- Closes the top of a pipe crawler's hull and carries its camera lift. Datum: the hull's rim is z = 0; x runs forward from midway between the axles.
- Hull: rim x -175 to 136, y ±47, with a cord seal; room inside x -163 to 120, y ±37.5. Twelve M4 threads at y ±43.4, x -166 to 124, 58 apart.
- Lift tower on top: x -154 to -70, y ±30, flat and sealed. Two worm bearing blocks hang below at x -144.5 and -80. Four M4 screws at y ±22.5 pass through blocks and deck into the tower. Pins of 3 mm locate them: the tower's at (-120, 22.5) and (-92, -22.5), the blocks' at y ±17.
- A 54 mm worm wheel, 25 wide over its hub, turns at x -106, z 19; leads pass behind it.
- Leads rise to z 2 over x 30 to 114, y ±30.
- M8 lowering eye, thread 13 long, at (9, 12): 400 N. M6 fill valve at (-30, 10).
- Lowered, the lift's arms come down to z 9 at y ±31 to ±42, and the camera head to z 12 from x 57 forward.
- 1.3 bar inside, sewage outside. 40 a year.

The deck has to stay flat on its seal, locate a gear drive and let nothing leak. I mill it from 6061 plate, so seats, pin holes and boss come from one solid piece.

It is 8 mm thick, with a 4 mm ledge along each side. The M4 heads stand on the ledges and end level with the top. A slot 58 x 26 lets the worm wheel and the leads through, inside the tower's seal.

Over the leads a pocket 94 x 68 leaves 4 mm. The pressure lifts the deck against its two rows of screws, 86.8 apart. Under 1.3 bar a strip between them, taken as 4 mm thick all the way, bends to 0.13 x 86.8² / 8 x 6 / 4² = 46 MPa, far below the alloy's 240.

The eye's thread needs more depth than 8 mm, and a through hole would leak. A 22 mm boss, 14 high, takes it blind and leaves about 3 mm of metal under the drill's point. Pins are pressed 4 mm deep into blind holes, two above and four below.

The model, in OpenSCAD:

```openscad
// Deck. The hull's rim, z = 0 in the brief, lies at z = 154 here.

$fn = 96;
eps = 0.01;

SIDES = [1, -1];

PITCH = 1.25;     // M8
TAP_DRILL = 6.8;  // M8
CLEAR = 4.5;      // M4
TIGHT = 0.03;
DOWEL = 3;  // ISO 2338 pin
DOWEL_SET = 4;  // how deep it is pressed in
DOWEL_LEAD = 0.3;
HULL_REAR = -175;
HULL_FRONT = 136;
HULL_Y = 47;
HULL_TOP = 154;
BAY_R = 8.5;
DECK_T = 8;
DECK_LEDGE = 4;
DECK_Y = 39;
DECK_CHAMFER = 3;
DECK_TOP = HULL_TOP + DECK_T;
DECK_SCREWS = [for (x = [-166 : 58 : 129], s = SIDES) [x, s * 43.4]];
DECK_VALVE = [-30, 10];
DECK_EYE = [9, 12];  // the lowering eye stands over the centre of mass
EYE_BOSS = [22, 14];
EYE_THREAD = 8;  // DIN 580 M8
EYE_LENGTH = 13;
PLUG_ROOM = [[24, 118], 68, 4];  // pocket in the deck over the main board: length, width, depth
LIFT_X = -106;  // driven pivot
WHEEL_ROOM = [58, 26];  // length, width
WORM_SEATS = [-33.5, 21];
BLOCK_T = 10;
BLOCK_SCREW_Y = 22.5;
BLOCK_X = [LIFT_X + WORM_SEATS[0] - BLOCK_T / 2, LIFT_X + WORM_SEATS[1] + BLOCK_T / 2];
TOWER_SCREWS = [for (x = BLOCK_X, s = SIDES) [x, s * BLOCK_SCREW_Y]];
BLOCK_DOWEL_Y = 17;
TOWER_DOWELS = [for (s = SIDES) [LIFT_X - s * 14, s * BLOCK_SCREW_Y]];
BLOCK_DOWELS = [for (x = BLOCK_X, s = SIDES) [x, s * BLOCK_DOWEL_Y]];

// A rounded rectangle from u[0] to u[1], centred across its width.
module oblong(u, width, radius) {
    offset(r = radius) offset(delta = -radius)
        translate([u[0], -width / 2]) square([u[1] - u[0], width]);
}

// The deck's section from u0 to u1, with both top corners chamfered.
module section(u0, u1) {
    polygon([
        [u0, HULL_TOP],
        [u1, HULL_TOP],
        [u1, DECK_TOP - DECK_CHAMFER],
        [u1 - DECK_CHAMFER, DECK_TOP],
        [u0 + DECK_CHAMFER, DECK_TOP],
        [u0, DECK_TOP - DECK_CHAMFER]
    ]);
}

module raised_deck() {
    intersection() {
        rotate([90, 0, 0])
            linear_extrude(2 * HULL_Y, center = true) section(HULL_REAR, HULL_FRONT);
        translate([HULL_REAR - 1, 0, 0]) rotate([90, 0, 90])
            linear_extrude(HULL_FRONT - HULL_REAR + 2) section(-DECK_Y, DECK_Y);
    }
}

module through_hole(d) {
    translate([0, 0, HULL_TOP - eps]) cylinder(d = d, h = DECK_T + 2 * eps);
}

// A blind hole down from z = 0, with a narrower drilled end; lead chamfers the mouth.
module blind_hole(d, depth, drill, drill_depth, lead = 0) {
    mouth = lead > 0
        ? [[d / 2 + lead, eps], [d / 2 + lead, 0], [d / 2, -lead]]
        : [[d / 2, eps]];
    rotate_extrude() polygon(concat([[0, eps]], mouth, [
        [d / 2, -depth],
        [drill / 2, -depth],
        [drill / 2, -drill_depth],
        [0, -drill_depth - drill / 2 / tan(59)]
    ]));
}

// Blind reamed hole for a pin, drilled a little deeper.
module dowel_hole() {
    d = DOWEL - TIGHT;
    blind_hole(d, DOWEL_SET, round((d - 0.2) * 10) / 10, DOWEL_SET + 1, DOWEL_LEAD);
}

difference() {
    union() {
        translate([0, 0, HULL_TOP]) linear_extrude(DECK_LEDGE)
            oblong([HULL_REAR, HULL_FRONT], 2 * HULL_Y, 2);
        raised_deck();
        translate([DECK_EYE[0], DECK_EYE[1], DECK_TOP - 1])
            cylinder(d = EYE_BOSS[0], h = EYE_BOSS[1] + 1);
    }

    translate([0, 0, HULL_TOP - eps]) linear_extrude(DECK_T + 2 * eps)
        oblong([LIFT_X - WHEEL_ROOM[0] / 2, LIFT_X + WHEEL_ROOM[0] / 2], WHEEL_ROOM[1], 6);

    for (p = concat(DECK_SCREWS, TOWER_SCREWS))
        translate(p) through_hole(CLEAR);

    translate([0, 0, HULL_TOP - eps]) linear_extrude(PLUG_ROOM[2] + eps)
        oblong(PLUG_ROOM[0], PLUG_ROOM[1], BAY_R);

    // Blind thread, drilled some pitches past its end
    translate([DECK_EYE[0], DECK_EYE[1], DECK_TOP + EYE_BOSS[1]])
        blind_hole(EYE_THREAD, EYE_LENGTH + 2, TAP_DRILL, EYE_LENGTH + 2 + 1.6 * PITCH);

    for (p = TOWER_DOWELS)
        translate([p[0], p[1], DECK_TOP]) dowel_hole();
    for (p = BLOCK_DOWELS)
        translate([p[0], p[1], HULL_TOP]) rotate([180, 0, 0]) dowel_hole();

    translate(DECK_VALVE) through_hole(6);
}
```
